The last axis of a welding robot is a hollow shaft that a bevel gear turns and that ends in the tool flange. Heights from the wrist centre, downward negative:
- Drive: mating gear of module 2.5, 30 teeth, 8 mm face, at 90°, ratio 1; both apexes at the wrist centre.
- Two angular-contact bearings, bore 65, at −52 to −62 and −76 to −86, with a spacer between. A ring nut, M65 x 1, closes them from −86 to −97.5.
- Tool flange at −100: pilot 63, 2.5 high; six M4 threads on a 57 circle from 30°; 4 mm pin at 0°.
- A 50 mm bore for the torch cable. At the top, a seal ring runs on a 56 mm bore, down to −46.

Torque 16 Nm, peak 34; payload 12 kg, 50 mm beyond the flange. Greased above, spatter below. 400 a year.

The teeth must be hard, while thread and flange must stay tough. So I turn the shaft from 16MnCr5, case-harden it at the teeth only, and grind journal and seal track.

Gear and shaft are one piece. Between the 56 mm track and the 70 mm shoulder there are 7 mm of wall, and M4 screws for a separate gear would leave 1.5 mm on each side. At the peak, the force at the mean radius is 34 / 0.0347 = 980 N, which gives about 980 / (8 × 2.3 × 0.39) = 137 MPa at the tooth's root.

The shoulder at −52 takes the upper bearing. The journal is 65.02, slightly tight, so the inner rings can't creep. The M65 thread starts at the lower bearing, with a relief groove above it, so the nut closes fully. Its crest is no larger than the bearing's bore, and the bearings pass over it. The pilot, below the thread, is smaller still.

CAD program (build123d, mm):

```python
"""Flange shaft."""

import functools
import math
from dataclasses import dataclass, replace
from build123d import *

FLANGE_DROP = 100
X, Y, Z = Vector(1, 0, 0), Vector(0, 1, 0), Vector(0, 0, 1)
FLOOR = Vector(0, 0, 0)  # the origin, here the wrist centre
STOCK = 3
LEAD = 0.5  # lead-in chamfer
TIGHT = 0.02  # m5: what a journal has over its bearing's bore; the outer rings slide into H7
BOND = 0.03  # H7 at its upper limit, where an outer ring is set in medium retaining compound
PITCH = {3: 0.5, 4: 0.7, 5: 0.8, 6: 1, 8: 1.25, 10: 1.5, 12: 1.75, 16: 2}
TAP_DRILL = {3: 2.5, 4: 3.3, 5: 4.2, 6: 5, 8: 6.8, 10: 8.5, 12: 10.2, 16: 14}
CLEARANCE = {3: 3.4, 4: 4.5, 5: 5.5, 6: 6.6, 8: 9, 10: 11, 12: 13.5, 16: 18}
HEAD = {3: 5.5, 4: 7, 5: 8.5, 6: 10, 8: 13, 10: 16, 12: 18, 16: 24}
KEY = {3: 2.5, 4: 3, 5: 4, 6: 5, 8: 6, 10: 8, 12: 10, 16: 14}
COUNTERBORE = {3: 6.5, 4: 8, 5: 10, 6: 11, 8: 15, 10: 18, 12: 20, 16: 30}
POINT = 1 / math.tan(math.radians(70))  # height of a 140 degree drill point, a millimetre of radius
ADD = Mode.ADD
CUT = Mode.SUBTRACT


def spot(axis, level, u=0, v=0):
    """The point (u, v) of the plane across an axis. X: u, v = y, z. Y: x, z. Z: x, y."""
    return Vector(level, u, v) if axis.X else Vector(u, level, v) if axis.Y else Vector(u, v, level)


def polar(r, angle, centre=(0, 0)):
    return centre[0] + r * math.cos(math.radians(angle)), centre[1] + r * math.sin(math.radians(angle))


def ring(pcd, count, start=0, centre=(0, 0)):
    return [polar(pcd / 2, start + 360 * k / count, centre) for k in range(count)]


def oblong(u0, u1, v0, v1, r=0):
    return [(u0, v0, r), (u1, v0, r), (u1, v1, r), (u0, v1, r)]


def bends(corners):
    """For each corner (u, v, radius): its point, the directions in and out, the angle that it turns and its radius."""
    points = [Vector(*c[:2]) for c in corners]
    for k, c in enumerate(corners):
        way_in, way_out = (points[k] - points[k - 1]).normalized(), (points[(k + 1) % len(points)] - points[k]).normalized()
        yield points[k], way_in, way_out, math.atan2(way_in.cross(way_out).Z, way_in.dot(way_out)), c[2] if len(c) > 2 else 0


def spans(corners):
    """The lines (start, end) and arcs (start, middle, end, signed radius) of an outline."""
    rounds = []
    for point, way_in, way_out, angle, r in bends(corners):
        back, bulge = r * abs(math.tan(angle / 2)), r / math.cos(angle / 2) - r
        middle = point + (way_out - way_in).normalized() * bulge if r else point
        rounds.append((point - way_in * back, middle, point + way_out * back, math.copysign(r, angle)))
    for this, following in zip(rounds, rounds[1:] + rounds[:1]):
        if this[3]:
            yield this
        if (following[0] - this[2]).length > 1e-5:
            yield this[2], following[0]


def sketch(corners, place):
    """The face inside an outline; place(u, v) says where it lies."""
    runs = [[place(p.X, p.Y) for p in span[:3]] for span in spans(corners)]
    return Face(Wire([Edge.make_line(*run) if len(run) == 2 else Edge.make_three_point_arc(*run) for run in runs]))


def across(axis, level, corners):
    return sketch(corners, lambda u, v: spot(axis, level, u, v))


def prism(axis, corners, start, end, mode=ADD):
    extrude(across(axis, start, corners), end - start, dir=axis, mode=mode)


def turn(axis, profile, centre=(0, 0), mode=ADD):
    """Revolves a profile of corners (radius, level, fillet) about an axis through centre."""
    face = sketch(profile, lambda r, h: spot(axis, h, centre[0], centre[1] + r))
    revolve(face, Axis(spot(axis, 0, *centre), axis), mode=mode)


def bit(profile):
    """The solid of a profile about z, to be placed many times."""
    return Solid.revolve(sketch(profile, lambda r, h: Vector(r, 0, h)), 360, Axis.Z)


def cut(*features):
    """Takes holes, seats and flats out of the part."""
    for feature in features:
        add(feature, mode=CUT)


def frame(origin, axis, toward=None):
    """The place of a round piece: its z along axis, its x toward."""
    return Location(Plane(origin, x_dir=toward or (Y if axis.X else X), z_dir=axis))


@dataclass(frozen=True)
class Holes:
    """Plain holes from points, against up. fit: reamed."""
    points: tuple
    up: Vector
    d: float
    depth: float
    fit: bool = False

    def places(self, origin=FLOOR):
        at = Pos(origin) if isinstance(origin, Vector) else origin
        return [at * frame(p, self.up) for p in self.points]

    def seen_from(self, place):
        """The same pattern in the coordinates of a piece that stands at place."""
        own = Plane(place)
        return replace(self, points=tuple(own.to_local_coords(p) for p in self.points), up=own.to_local_coords(own.origin + self.up))

    def turned_over(self):
        return replace(self, up=-self.up)

    def repeated(self, profile):
        tool = bit(profile)
        return [tool.moved(place) for place in self.places()]

    def drilled(self):
        r = self.d / 2
        return self.repeated([(0, STOCK), (r, STOCK), (r, -self.depth), (0, -self.depth - r * POINT)])


@dataclass(frozen=True)
class Bolts(Holes):
    """Screws M d x depth whose heads bear at points and clamp grip. sunk: counterbore; wall: a thread that goes through;
    passage: the depth to which the tap drill runs on behind a plug."""
    grip: float = 0
    sunk: float = 0
    wall: float = 0
    passage: float = 0
    point: float = POINT
    kind: str = "ISO4762"

    @property
    def name(self):
        return f"{self.kind} M{self.d}x{self.depth}"

    @property
    def thread(self):
        return math.ceil(max(self.depth - self.grip, self.wall) + 2 * PITCH[self.d])

    @property
    def pilot(self):
        return self.passage or self.thread + math.ceil(2 * PITCH[self.d])

    def clear(self):
        r, wide, end = CLEARANCE[self.d] / 2, COUNTERBORE[self.d] / 2, -self.grip - LEAD
        top = [(0, self.sunk), (wide, self.sunk), (wide, 0), (r, 0)] if self.sunk else [(0, LEAD), (r, LEAD)]
        return self.repeated(top + [(r, end), (0, end)])

    def tapped(self):
        r, core, top = self.d / 2, TAP_DRILL[self.d] / 2, -self.grip
        steps = [(0, LEAD), (r, LEAD), (r, -self.thread), (core, -self.thread), (core, -self.pilot), (0, -self.pilot - core * self.point)]
        return self.repeated([(u, top + h) for u, h in steps])

    def threads(self):
        ends = [(p - self.up * self.grip, p - self.up * (self.grip + (self.wall or self.thread))) for p in self.points]
        return [{"male": False, "d": self.d, "pitch": PITCH[self.d], "from": list(a), "to": list(b)} for a, b in ends]

    def screws(self, origin=FLOOR):
        return [place * make_screw(self.kind, self.d, self.depth) for place in self.places(origin)]


def holes(up, level, spots, d, depth, fit=False):
    return Holes(tuple(spot(up, level, *s[:2]) for s in spots), up, d, depth, fit)


def bolts(up, level, spots, d, length, grip, **more):
    return Bolts(tuple(spot(up, level, *s[:2]) for s in spots), up, d, length, grip=grip, **more)


def dowels(up, level, spots, d):
    """Holes for ISO 2338 pins, 3 d long, that stand half in each of two pieces."""
    return holes(up, level, spots, d, 1.5 * d + 1, fit=True)


@dataclass(frozen=True)
class Seat:
    """A bore from mouth to floor, levels along the axis of up. fit: H7, with a lead-in; cored: the hole that it starts from."""
    up: Vector
    d: float
    mouth: float
    floor: float
    centre: tuple = (0, 0)
    cored: float = 0
    fit: bool = False

    def bored(self):
        r, depth, c = self.d / 2, abs(self.mouth - self.floor), LEAD * self.fit
        wall = [(r + c, STOCK), (r + c, 0), (r, -c)] if c else [(r, STOCK)]
        return bit([(0, STOCK), *wall, (r, -depth), (0, -depth)]).moved(frame(spot(self.up, self.mouth, *self.centre), self.up))


def gap_flank(module, teeth, backlash, count=5):
    """One flank of an involute tooth gap, 20 degrees, from the root to beyond the tip: (radius, half the gap's angle)."""
    pitch, pressure = module * teeth / 2, math.radians(20)
    base, root, tip = pitch * math.cos(pressure), pitch - 1.25 * module, pitch + 1.1 * module
    radii = [max(base, root) + (tip - max(base, root)) * (k / (count - 1)) ** 1.5 for k in range(count)]
    rolls = [math.acos(min(base / r, 1)) for r in radii]
    half = (math.pi * module / 2 + backlash) / (2 * pitch) - math.tan(pressure) + pressure
    flank = [(r, half + math.tan(a) - a) for r, a in zip(radii, rolls)]
    return [(root, flank[0][1])] + flank if root < base else flank


def gap_face(flank, place):
    """The section of a tooth gap; place(radius, angle) says where it lies."""
    sides = [[place(r, hand * a) for r, a in flank] for hand in (1, -1)]
    crown = place(flank[-1][0] + 0.5, 0)
    lines = [(sides[0][0], sides[1][0]), (sides[0][-1], crown), (crown, sides[1][-1])]
    straight = flank[0][1] == flank[1][1]
    lines += [side[:2] for side in sides if straight]
    return Face(Wire([*(Edge.make_line(*line) for line in lines), *(Edge.make_spline(side[straight:]) for side in sides)]))


@functools.cache
def make_screw(kind, d, length):
    r, head, tip = d / 2, HEAD[d] / 2, min(0.12 * d, 0.6)
    shank = [(0, -length), (r - tip, -length), (r, tip - length), (r, 0)]
    top, key, socket = {"ISO4762": (d, KEY[d], 0.55 * d), "ISO7380": (0.55 * d, 0.625 * d, 0.33 * d), "ISO4026": (0, d / 2, 0.5 * d)}[kind]
    crown = {"ISO4762": [(head, 0), (head, 0.9 * d), (0.9 * head, d)],
        "ISO7380": [(0.95 * d, 0), (0.95 * d, 0.08 * d), (0.86 * d, 0.22 * d), (0.39 * d, top)], "ISO4026": []}[kind]
    with BuildPart() as screw:
        turn(Z, [*shank, *crown, (0, top)])
        prism(Z, ring(key / math.cos(math.pi / 6), 6), top - socket, top, CUT)
    return screw.part


WRIST_UNDER = -90
MITRE_MODULE, MITRE_TEETH, MITRE_FACE, MITRE_TIP = 2.5, 30, 8, 77
MITRE_BACKLASH = 0.02  # of each gear; the hardened pair is lapped together and marked, and its shim then closes it
J6_BEARING, J6_BEARINGS_AT = (65, 85, 10), (-62, -86)  # two angular contact bearings 71813, back to back
FLANGE_BORE = 50
J6_BEARING_SEAT = Seat(-Z, J6_BEARING[1] + BOND, WRIST_UNDER, J6_BEARINGS_AT[0] + J6_BEARING[2], cored=80, fit=True)
X_TRACK = 56
X_TRACK_FLOOR = -46
CONE = MITRE_MODULE * MITRE_TEETH / math.sqrt(2)
TOE = 1 - MITRE_FACE / CONE


def on_cone(height, share=1):
    """(r, z) of a point at a height above the pitch cone, at a share of the cone's length."""
    return share * (CONE + height) / math.sqrt(2), -share * (CONE - height) / math.sqrt(2)


def mitre_rim(back):
    """The toothed rim's profile, from the back round to the toe's root."""
    tip = on_cone(MITRE_MODULE)
    return [(MITRE_TIP / 2, back), (MITRE_TIP / 2, tip[1] * MITRE_TIP / 2 / tip[0]), on_cone(MITRE_MODULE, TOE), on_cone(-1.5 * MITRE_MODULE, TOE)]


def mitre_gap():
    """One tooth gap, centred on +x: the gap of the equivalent spur gear, run toward the apex."""
    flank = gap_flank(MITRE_MODULE, MITRE_TEETH * math.sqrt(2), MITRE_BACKLASH)

    def place(share):
        def at(r, a):
            radius, z = on_cone(r * math.cos(a) - CONE, share)
            return Vector(radius, share * r * math.sin(a), z)
        return at

    return Solid.make_loft([gap_face(flank, place(share)).outer_wire() for share in (TOE - 0.01, 1.14)], ruled=True)


def cut_mitre_teeth(start):
    gap = mitre_gap()
    cut([gap.rotate(Axis.Z, start + 360 * k / MITRE_TEETH) for k in range(MITRE_TEETH)])


MITRE_ROOT = mitre_rim(0)[-1][1]
FLANGE_PILOT, FLANGE_PCD, PILOT_HIGH = 63, 57, 2.5  # the tool flange
FLANGE_BOLTS = bolts(-Z, -FLANGE_DROP - 10, ring(FLANGE_PCD, 6, 30), 4, 16, 10, sunk=6)
FLANGE_DOWEL = dowels(-Z, -FLANGE_DROP, [polar(FLANGE_PCD / 2, 0)], 4)
NUT_THREAD, NUT_UNDER, NUT_TOP = (J6_BEARING[0], 1), PILOT_HIGH - FLANGE_DROP, J6_BEARINGS_AT[1]  # M65 x 1
THREAD_RELIEF = oblong(NUT_THREAD[0] / 2 - 0.8, J6_BEARING[0] / 2 + 1, NUT_TOP - 2, NUT_TOP + 0.5)
SHAFT_SHOULDER, MITRE_BACK, J6_JOURNAL = J6_BEARING_SEAT.floor, -46, J6_BEARING[0] + TIGHT
FLANGE_SHAFT = [
    (FLANGE_BORE / 2 + LEAD, -FLANGE_DROP), (FLANGE_PILOT / 2 - 0.3, -FLANGE_DROP), (FLANGE_PILOT / 2, 0.3 - FLANGE_DROP),
    (FLANGE_PILOT / 2, NUT_UNDER - 0.3), (NUT_THREAD[0] / 2, NUT_UNDER + 0.7), (NUT_THREAD[0] / 2, NUT_TOP), (J6_JOURNAL / 2, NUT_TOP),
    (J6_JOURNAL / 2, SHAFT_SHOULDER), (35, SHAFT_SHOULDER), (35, MITRE_BACK), *mitre_rim(MITRE_BACK),
    (X_TRACK / 2 + LEAD, MITRE_ROOT), (X_TRACK / 2, MITRE_ROOT - 1.5), (X_TRACK / 2, X_TRACK_FLOOR),
    (FLANGE_BORE / 2, X_TRACK_FLOOR), (FLANGE_BORE / 2, LEAD - FLANGE_DROP),
]

with BuildPart() as shaft:
    turn(Z, FLANGE_SHAFT)
    turn(Z, THREAD_RELIEF, mode=CUT)
    cut_mitre_teeth(0)
    cut(FLANGE_BOLTS.tapped() + FLANGE_DOWEL.drilled())

result = shaft.part
```
